- Closes the belly of a toy quadcopter under a 25 g cell, and carries the 12 g camera. Opens by finger, with the aircraft in the hand.
- Datum: body centre at the seam, z up, camera looking to -y.
- Bay mouth: 32 x 52 mm, centred, in the belly at z = -17.3. Its front wall ends at z = -16.1.
- Hinge: grooved pin 1.5 x 16 along x at y = 28, z = -19.2, in lugs 10.4 mm apart.
- Front sill: edge at y = -34, top at z = -13.8; the opening behind it is 16.6 mm wide and reaches back to y = -27.2. The flight board lies above, at z = 2.5.
- Belly stop for the open door: y = 30.9 to 32.3, z = -17.4. The camera's lead allows 95°.
- Cell underside: z = -15. A self-adhesive foam pad, 24 x 9 x 1.5 mm, goes between, squeezed by about a quarter.
- Camera: roof flats 6 x 20 mm at x = ±6.5, y = -15, z = -20, for 1.4 x 4 screws; its front is at y = -39.5.
- 30,000 a year.

The catch decides this piece. It must spring open in a short space, yet hold when cell and camera jolt. I fold it into a bow, just under 16 mm wide and 1.2 mm thick, that rises through the opening and comes down again to two square hooks. They rest 1 mm deep on the sill, and a load on the door draws them further on. An 8 mm tab runs forward between belly and camera to y = -42.5, where a finger reaches it; I expect about 5 N.

ABS is springy enough, and the foam's adhesive holds on it. The plate is 1.2 mm thick with its top at z = -16.1. Let go, the door settles on to the sill by the 0.4 mm that its hooks need to swing off. That is 0.18 mm at the foam, which on the bare plate would have 1.28 mm and be squeezed by only 15%. So the foam sits on a step 24 x 9 mm and 0.2 mm high, which leaves it 1.08 mm and brings the squeeze to 28%. While the door is pressed home, the foam has 0.9 mm and is squeezed by 40%.

Two ribs, 2.5 mm deep, stiffen the plate and end in heels that lie flat on the belly's stop at 95°. The camera hangs on two hollow pads, with its screws driven from inside the bay. The 10 mm knuckle grips the pin, which turns in the lugs.

CAD program (CadQuery, mm):

```python
"""Battery door."""

import math
import cadquery as cq

DRAFT = 1
LEAST_DRAFT = 0.6
PLAY = 0.1  # between mouldings that lie in each other
TIGHT = 0.06  # press fits in plastic, on the diameter
LEAD_IN = 0.3
BELLY_Z = -17.3
SMALL_CLEAR = 1.6
BAY_W = 32
BAY_L = 52
BAY_CORNER = 2
DOOR_T, DOOR_GAP, DOOR_OPEN = 1.2, 0.3, 95
DOOR_RIB_X, DOOR_RIB_T, DOOR_RIB_H, HEEL_L = 4.2, 1.4, 2.5, 5  # the ribs end in heels, which meet the belly when the door is open
HINGE_Y = BAY_L / 2 + 2
HINGE_Z = -19.2
HINGE_R = 1.8
HINGE_PIN_D = 1.5
KNUCKLE_W = 10
SILL_Y = -34
SILL_Z = -13.8
CATCH_W, CATCH_T, CATCH_Y, CATCH_Z, CATCH_R = 16, 1.2, -29.8, -3.5, 2.1  # a bow of this width and wall, with its bend about y, z
HOOK_GRIP, HOOK_GAP, HOOK_RAMP = 1, 0.4, 4.5  # square hooks; they dip by 0.33 as they leave the sill
HOOK_Z = SILL_Z + HOOK_GAP
TAB_W = 8
TAB_Y = -42.5
CASE_REAR = 10
CASE_TOP = -20
MOUNT_X, MOUNT_Y, MOUNT_PAD = 6.5, -15, (6, 20)
FOAM, FOAM_CORNER, FOAM_STEP = (24, 9), 1, 0.2  # the step makes up for the door's settling on to the sill


def tan(degrees):
    return math.tan(math.radians(degrees))


def pin(d, root, tip, slope=DRAFT):
    """A round boss, or the hole that a core pin leaves: d across at the height tip, and wider by its draft toward root."""
    height = abs(tip - root)
    plane = cq.Plane((0, 0, root), (1, 0, 0), (0, 0, tip - root))
    return cq.Workplane(plane).circle(d / 2 + height * tan(slope)).extrude(height, taper=slope)


def pad(length, width, root, tip, corner=0, slope=DRAFT):
    """A rib, block or pocket: length x width at the height tip, and wider by its draft toward root."""
    height = abs(tip - root)
    grow = height * tan(slope)
    plane = cq.Plane((0, 0, root), (1, 0, 0), (0, 0, tip - root))
    block = cq.Workplane(plane).rect(length + 2 * grow, width + 2 * grow).extrude(height, taper=slope)
    if corner:
        block = block.edges().filter(lambda edge: abs(edge.tangentAt(0).z) > 0.5).fillet(corner)
    return block


def door_plate_edge():
    return BAY_L / 2 - DOOR_GAP


def catch_bow(inset):
    """The outside of the catch's bow down to its hooks, or a face inset from it; it stays inside the arc on which it passes the sill."""
    r, floor = CATCH_R - inset, BELLY_Z - bool(inset)
    front = SILL_Y + DOOR_GAP + inset
    back = CATCH_Y + r + (CATCH_Z - floor) * tan(DRAFT)
    start, middle, end = (
        (CATCH_Y + r * math.cos(math.radians(angle)), CATCH_Z + r * math.sin(math.radians(angle)))
        for angle in (DRAFT, (DRAFT + 170) / 2, 170)
    )
    return (
        cq.Workplane("YZ")
        .moveTo(*start)
        .threePointArc(middle, end)
        .lineTo(front, HOOK_Z)
        .lineTo(front - (HOOK_Z - floor) * tan(DRAFT), floor)
        .lineTo(back, floor)
        .close()
        .extrude(CATCH_W, both=True)
    )


def catch_width(width, root, tip):
    return pad(width, 2 * CATCH_W, root, tip).translate((0, SILL_Y, 0))


def catch_tab(inset):
    """The line of the release tab's upper face, or one inset from it: down from the bow, and forward under the belly."""
    stem, top = SILL_Y + DOOR_GAP + inset, BELLY_Z - inset
    return [(stem, HOOK_Z), (stem - PLAY, top), (TAB_Y, top)]


def door_catch():
    """A sprung bow with a square hook at each side of its release tab. The door's load draws the hooks further on to the sill."""
    front, tip, under = SILL_Y + DOOR_GAP, SILL_Y - HOOK_GRIP, BELLY_Z - CATCH_T
    catch = catch_bow(0)
    for x in ((TAB_W + 1) / 2, -(TAB_W + 1) / 2 - CATCH_W):
        catch = catch.union(
            cq.Workplane("YZ")
            .workplane(offset=x)
            .polyline([(tip, HOOK_Z), (front + CATCH_T / 2, HOOK_Z), (front + CATCH_T, HOOK_Z + HOOK_RAMP), (tip, HOOK_Z + LEAD_IN)])
            .close()
            .extrude(CATCH_W)
        )
    below = cq.Workplane().box(2 * CATCH_W, CATCH_W, CATCH_W).translate((0, CATCH_Y - CATCH_W / 2, HOOK_Z - CATCH_W / 2))
    catch = catch.cut(catch_bow(CATCH_T)).cut(below).intersect(catch_width(CATCH_W - 2 * LEAD_IN, BELLY_Z, 0))
    tab = (
        cq.Workplane("YZ")
        .polyline([*catch_tab(0), (TAB_Y + PLAY, under), (front + CATCH_T - PLAY, under), (front + CATCH_T, HOOK_Z)])
        .close()
        .extrude(TAB_W, both=True)
        .intersect(catch_width(TAB_W, HOOK_Z, under))
    )
    return catch.union(tab)


def door_rib():
    """It stiffens the door, and ends in a heel that lies flat against the belly's stop at DOOR_OPEN."""
    cos, sin = math.cos(math.radians(DOOR_OPEN)), math.sin(math.radians(DOOR_OPEN))
    face, along_face = (
        (HINGE_Y + run * cos + HINGE_R * sin, HINGE_Z - run * sin + HINGE_R * cos) for run in (0, HEEL_L)
    )
    start, low = MOUNT_Y + MOUNT_PAD[1] / 2 - 2, BELLY_Z - DOOR_RIB_H
    return (
        cq.Workplane("YZ")
        .polyline([
            (start, BELLY_Z),
            (start, low),
            (CASE_REAR, low),
            (along_face[0] - HINGE_R, along_face[1]),
            along_face,
            face,
            (HINGE_Y - HINGE_R, HINGE_Z),
            (door_plate_edge() - 1, BELLY_Z),
        ])
        .close()
        .extrude(DOOR_RIB_T, both=True)
        .intersect(pad(DOOR_RIB_T - PLAY, 2 * BAY_L, BELLY_Z, HINGE_Z - 2 * HEEL_L, slope=LEAST_DRAFT))
    )


top, rear, bow = BELLY_Z + DOOR_T, door_plate_edge(), CATCH_Y + CATCH_R
door = pad(BAY_W - 2 * DOOR_GAP, 2 * rear, top, BELLY_Z, BAY_CORNER, 0)
door = door.union(pad(*FOAM, top, top + FOAM_STEP, FOAM_CORNER, 0))  # seat of the foam

# tongue, which meets the bay's front wall
tongue = cq.Workplane().box(CATCH_W - 2 * LEAD_IN, -bow - rear, DOOR_T, centered=(True, False, False))
door = door.union(tongue.translate((0, bow, BELLY_Z))).union(door_catch())

for x in (DOOR_RIB_X, -DOOR_RIB_X):
    door = door.union(door_rib().translate((x, 0, 0)))

# knuckle
hinge = cq.Workplane("YZ").center(HINGE_Y, HINGE_Z)
knuckle = (
    cq.Workplane("YZ")
    .polyline([(rear - 4, BELLY_Z), (HINGE_Y - 1, HINGE_Z - HINGE_R + 0.4), (HINGE_Y, HINGE_Z + HINGE_R - PLAY), (rear, BELLY_Z)])
    .close()
    .extrude(KNUCKLE_W / 2, both=True)
    .union(hinge.circle(HINGE_R).extrude(KNUCKLE_W / 2, both=True))
)
door = door.union(knuckle)
door = door.cut(
    cq.Workplane("YZ")
    .center(HINGE_Y, HINGE_Z)
    .circle((HINGE_PIN_D - TIGHT / 3) / 2)
    .extrude(KNUCKLE_W / 2, both=True)
)

for x in (MOUNT_X, -MOUNT_X):
    place = (x, MOUNT_Y, 0)
    pocket = pad(MOUNT_PAD[0] - 2 * DOOR_T, MOUNT_PAD[1] - 2 * DOOR_T, top, CASE_TOP + DOOR_T, 1)
    door = (
        door.union(pad(*MOUNT_PAD, BELLY_Z, CASE_TOP, 2).translate(place))
        .cut(pocket.translate(place))
        .cut(pin(SMALL_CLEAR, CASE_TOP, top, 0).translate(place))
    )

result = door
```
